A hydraulic balancer pulls between two iron castings of a robot arm. Design the pin that carries one of its eyes; each robot has two, so 600 a year.

Take the casting's machined boss face as the datum. The boss is at least 70 across and has a bore of 50 H7, 32 deep, with a 1 mm chamfer at its mouth. From the floor of the bore an M16 thread runs on for at least 28 mm. The eye is 40 wide with a bore of 40.1, and its middle lies 26.5 mm outside the face. It swings slowly on the pin as the arm moves. A hardened washer, 56 across and 5 thick, is to keep the eye on.

The pull is square to the pin: 33.5 kN in a fast, warm reach, and 39.3 kN when the relief valve opens. The pin must not work loose in the casting under either.

At 39.3 kN the pull bends the joint with 39.3 × 26.5 = 1,040 N m at the boss face. A press fit alone could work loose, so the pin has a shank of 50.03, 30 long, and a collar of 64 that is clamped to the boss. A class 12.9 M16 runs right through the pin in a 17.5 hole and draws it down with 120 kN. Between its own chamfer and the bore's, the collar bears on a ring 63 outside and 52 inside, which lifts at 120 × (63² + 52²) / (8 × 63) = 1,589 N m, half as much again as the load.

The journal is 40 across and 41 long between collar and washer, which leaves the eye 1 mm of float. Where it meets the collar it bends with 39.3 × 20.5 = 805 N m, or 133 MPa with the hole taken off.

I turn it from 42CrMo4, induction harden the journal for the swinging eye, and grind it.

The part in CadQuery (millimetres):

```python
"""Balancer pin."""

import cadquery as cq

GRIP = 0.03  # goes onto each pressed pin
EDGE = 0.5  # lead-in of turned edges
EYE_WIDE = 40
PIN_D = 40
PIN_SHANK = 50
PIN_SEAT = 30
PIN_COLLAR = 64
PIN_COLLAR_THICK = 6
CLEAR = {3: 3.4, 4: 4.5, 5: 5.5, 6: 6.6, 8: 9, 10: 11, 12: 13.5, 16: 17.5, 24: 25}
PIN_END = PIN_COLLAR_THICK + EYE_WIDE + 1

shank = (
    cq.Workplane("XY", origin=(0, 0, -PIN_SEAT))
    .circle((PIN_SHANK + GRIP) / 2)
    .extrude(PIN_SEAT)
    .faces("<Z")
    .chamfer(EDGE)
)
collar = (
    cq.Workplane("XY")
    .circle(PIN_COLLAR / 2)
    .extrude(PIN_COLLAR_THICK)
    .edges("%CIRCLE")
    .chamfer(EDGE)
)
pin = (
    cq.Workplane("XY", origin=(0, 0, PIN_COLLAR_THICK))
    .circle(PIN_D / 2)
    .extrude(PIN_END - PIN_COLLAR_THICK)
    .faces(">Z")
    .chamfer(EDGE)
)

# screw way
result = (
    shank.union(collar)
    .union(pin)
    .faces(">Z")
    .workplane(origin=(0, 0, PIN_END))
    .hole(CLEAR[16])
)
```
